One long side of an oil transformer's tank must hold the oil and pass about 3 kW of heat to air that rises past it without a fan. It closes a tank 1200 mm long inside, between a lower and an upper band of 4 mm steel whose facing edges are 890 mm apart, and meets the end walls at both corners; outward there is room for 220 mm from the tank's inner face, up to the line of the undercarriage's ends. A relief valve lifts at 0.3 bar, and with 1.1 m of oil below it the wall's foot then sees 0.04 MPa. The tank is filled with oil under vacuum. The yearly need is 80 walls.

A flat side would offer about 1 m² of surface, so I fold the wall into 30 hollow fins. With 170 mm of depth and 860 mm of height they give 30 x 2 x 0.17 x 0.86 = 8.8 m², or 340 W/m² for 3 kW.

Oil fills a gap of 6 mm in each fin. At 40 mm pitch, 30.5 mm stay open between fins for the rising air.

Pressure sets the sheet's thickness. A fin's side is a strip held along its foot and its outer fold: at 1.75 mm it bears 0.04 x 170² / (2 x 1.75²) = 189 MPa when the valve lifts. At 1.5 mm it would be 257 MPa, above the 235 MPa at which S235 yields.

Filling is the weak spot. Vacuum inside the tank alone would load the fins' sides with 0.1 MPa, which gives 0.1 x 170² / (2 x 1.75²) = 472 MPa and crushes them. So the whole tank is filled in a vacuum chamber, and stays open to it until the air has been let back in. Both faces of the wall then see the same pressure, and the fins bear only the oil's head, as in service. Outside the chamber no vacuum may be drawn on the tank.

The fins stop 15 mm short of the upper and lower edges, which leaves flat borders to weld to the bands. The wall is folded from coil, whose edges are first notched at each fin, as the folds would otherwise run out through the borders. The borders' joints and the fins' ends are welded shut, and the wall is painted after the tank is welded.

The model, in CadQuery:

```python
"""Long fin wall. Its tank is filled in a vacuum chamber, as vacuum on the inside alone crushes the fins."""

import cadquery as cq

TANK_L = 1200
FIN_T, FIN_GAP, FIN_D, FIN_PITCH, FIN_RIM, FIN_WALL_H = 1.75, 6, 170, 40, 15, 890  # 190 MPa at the foot when the relief valve lifts, 70 in service
LONG_FINS = 30

length = TANK_L + 2 * FIN_T
count = LONG_FINS

wall = cq.Workplane("XY").box(length, FIN_T, FIN_WALL_H, centered=False)

# XZ faces -y, so the fins extrude by a negative distance
fins = (
    cq.Workplane("XZ", origin=(length / 2, 0, FIN_WALL_H / 2))
    .rarray(FIN_PITCH, 1, count, 1)
    .rect(FIN_GAP + 2 * FIN_T, FIN_WALL_H - 2 * FIN_RIM)
    .extrude(-(FIN_D + FIN_T))
)
gaps = (
    cq.Workplane("XZ", origin=(length / 2, 0, FIN_WALL_H / 2))
    .rarray(FIN_PITCH, 1, count, 1)
    .rect(FIN_GAP, FIN_WALL_H - 2 * FIN_RIM - 2 * FIN_T)
    .extrude(-FIN_D)
)

result = wall.union(fins).cut(gaps)
```
